Wheel for a school-built model aeroplane that is pushed over desks by hand.

- Turns on a fixed-height wooden axle, 4.0 mm in diameter, whose centre is 14 mm above the desk.
- Sits between a bracket and a retaining ring 3.1 mm apart. It needs some play on each side and must not bind.
- The ring is 10 mm in diameter.
- The fuselage's underside is 18 mm above the axle's centre.
- Load up to 21 N, at walking pace or less, on smooth dry tops.
- It should read as a spoked wheel with a tyre, without extra pieces.
- Two on each model, 2,000 a year, at a few cents each.

A plain disc is enough at this load and speed. The axle height gives its 28 mm diameter, which leaves 4 mm under the fuselage. MDF of 2.5 mm leaves 0.6 mm of side play in the 3.1 mm gap. The bore is 4.4 mm, so the wheel turns dry on the 4 mm axle.

Tyre and spokes are drawn by the laser that cuts the disc, so they add no piece. A circle of 18.2 mm, scored 0.3 mm deep, marks the tyre. Ten 2.2 mm holes on an 11.6 mm circle suggest spokes. They leave 2.5 mm of wood to the bore and 1.4 mm between neighbours. If only three of those bridges carry the 21 N, they see 21 / (3 x 1.4 x 2.5) = 2 MPa.

The retaining ring covers the bore with 2.8 mm to spare all round, so the wheel cannot slip past it.

The part in build123d (millimetres):

```python
"""Main wheel."""

from build123d import *

T = 2.5                      # thickness of the MDF sheet
SCORE_W, SCORE_DEPTH = 0.2, 0.3
DOWEL = 4                    # stock beech dowel
RUNNING_PLAY = 0.4
WHEEL_D = 28
TYRE_SEAM_D = 18.2
SPOKE_HOLES, SPOKE_HOLE_D, SPOKE_CIRCLE_D = 10, 2.2, 11.6

with BuildPart() as wheel:
    with BuildSketch():
        Circle(WHEEL_D / 2)
        Circle((DOWEL + RUNNING_PLAY) / 2, mode=Mode.SUBTRACT)
        with PolarLocations(SPOKE_CIRCLE_D / 2, SPOKE_HOLES):
            Circle(SPOKE_HOLE_D / 2, mode=Mode.SUBTRACT)
    extrude(amount=T)
    with BuildSketch(Plane.XY.offset(T)):
        Circle((TYRE_SEAM_D + SCORE_W) / 2)
        Circle((TYRE_SEAM_D - SCORE_W) / 2, mode=Mode.SUBTRACT)
    extrude(amount=-SCORE_DEPTH, mode=Mode.SUBTRACT)

result = wheel.part
```
